A robot's cable harness runs through its castings and must be held at four places so that it cannot creep. Design the block that stands on the casting and carries the lower half of the grip.

Datum is the wall face the block stands on. Two M8 screws, 40 mm apart, come through the wall from behind and reach up to 20 mm into the block. The harness axis runs parallel to the wall, 71 mm above it and square to the line of the screws. It lies in a slit rubber liner, 29 mm outside and 25 mm long, which should stand proud of both faces. A separate cap closes over the liner with two M6 screws, also 40 mm apart, and meets your block at the harness axis.

Allow 100 N of pull along the harness. Openings in the castings are tight, so stay within 60 mm across the screws. 2,400 a year.

The block is a plain profile, so I cut it by laser from 20 mm plate in 6061-T6 and tap it from both ends. No other machining is needed.

It is 56 mm wide and 71 mm high, so its top lies on the harness axis. A half-round of 28.8 mm diameter there takes the 29 mm liner with a slight pinch. The liner is 25 mm long and stands out 2.5 mm on each side, which keeps the cables off the metal edges.

Two M6 threads, 18 mm deep, flank the half-round, and two M8 threads, 21 mm deep, enter from the foot. Both pairs are 40 mm apart, as given. That leaves 2.6 mm between the M6 threads and the half-round, which is enough for a cap that only squeezes rubber.

A pull of 100 N at 71 mm bends the foot by 100 x 71/3,733 = 1.9 MPa.

The part in build123d (millimetres):

```python
"""Harness clamp."""

from collections import namedtuple
from math import acos, sin, tan
from build123d import *

X = Vector(1, 0, 0)
Z = Vector(0, 0, 1)
Holes = namedtuple("Holes", "kind spots out d depth")  # kind: tap, tap fine, tap through, tap fine through, cut, drill, blind, sink, ream, seat (a fit with a lead-in) or pocket
Ring = namedtuple("Ring", "bore d width")


def both(size):
    return (-size, size)


def rounded(x0, x1, y0, y1, r):
    return [(x0, y0, r), (x1, y0, r), (x1, y1, r), (x0, y1, r)]


def point(place, *at):
    return (place * Pos(*at)).position


PITCH = {3: 0.5, 4: 0.7, 5: 0.8, 6: 1, 8: 1.25, 10: 1.5, 12: 1.75, 16: 2, 20: 2.5, 24: 3}
LEAD_IN = 0.8
PLAY = 0.2
FINE_PITCH = 1.5
CLAMP_REACH = 71
CLAMP_W = 56
CLAMP_T = 20
CLAMP_SPAN = 40
CLAMP_LINER = Ring(22.5, 29, 25)


def clamp_spots(place, z, span=CLAMP_SPAN):
    return [point(place, 0, y, z) for y in both(span / 2)]


LOWER_PAD = 34
CLAMP_BORE, CAP_SCREWS = Holes("cut", [Vector(CLAMP_T / 2, 0, CLAMP_REACH)], X, CLAMP_LINER.d - PLAY, CLAMP_T), Holes("tap", clamp_spots(Pos(), CLAMP_REACH), Z, 6, 18)
CLAMP_FOOT, LONG_CLAMP_FOOT = [Holes("tap", clamp_spots(Pos(), z), -Z, 8, 21) for z in (0, -LOWER_PAD)]
CLAMP_HOLES, LONG_CLAMP_HOLES = [[CLAMP_BORE, CAP_SCREWS, foot] for foot in (CLAMP_FOOT, LONG_CLAMP_FOOT)]


def outline(corners):
    """A face through corners (x, y, radius)."""
    spots, runs = [Vector(c[0], c[1]) for c in corners], []
    for k, corner in enumerate(corners):
        here, r = spots[k], corner[2] if len(corner) > 2 else 0
        a, b = (spots[k - 1] - here).normalized(), (spots[(k + 1) % len(spots)] - here).normalized()
        half = acos(max(-1, min(1, a.dot(b)))) / 2
        runs.append([here + a * (r / tan(half)), here + (a + b).normalized() * (r / sin(half) - r), here + b * (r / tan(half))] if r else [here])
    edges = []
    for run, following in zip(runs, runs[1:] + runs[:1]):
        edges += [Edge.make_three_point_arc(*run)] if len(run) > 1 else []
        edges += [Edge.make_line(run[-1], following[0])] if (run[-1] - following[0]).length > 1e-6 else []
    face = Face(Wire(edges))
    return face if face.normal_at().Z > 0 else outline(corners[::-1])


def spun(profile):
    """A body of revolution about z through corners (r, z, radius)."""
    return Solid.revolve(Plane.XZ * outline(profile), 360, Axis.Z)


def pitch_of(kind, d):
    return FINE_PITCH if "fine" in kind else PITCH[d]


def bores(table):
    """The metal that a table of holes takes away."""
    tools = []
    for kind, spots, out, d, depth in table:
        r = d / 2
        if kind in ("tap", "tap fine"):
            core, floor = (d - pitch_of(kind, d)) / 2, -depth - 2 * pitch_of(kind, d)
            profile = [(r, 0), (r, -depth), (core, -depth), (core, floor), (0, floor)]
        elif kind == "seat":
            profile = [(r + LEAD_IN, 0), (r, -LEAD_IN), (r, -depth), (0, -depth)]
        elif kind == "blind":
            profile = [(r, 0), (r, -depth), (0, -depth - 0.3 * d)]
        elif kind == "sink":
            profile = [(d + 0.1, 0), (r, -r - 0.1), (r, -depth), (0, -depth)]
        else:
            profile = [(r, 0), (r, -depth), (0, -depth)]
        tools += [Plane(p, z_dir=out).location * spun([(0, 0), *profile]) for p in spots]
    return tools


corners = rounded(*both(CLAMP_W / 2), 0, CLAMP_REACH, 0)
holes = CLAMP_HOLES

with BuildPart() as half:
    extrude(Plane.YZ * outline(corners), CLAMP_T / 2, both=True)
    add(bores(holes), mode=Mode.SUBTRACT)

result = half.part
```
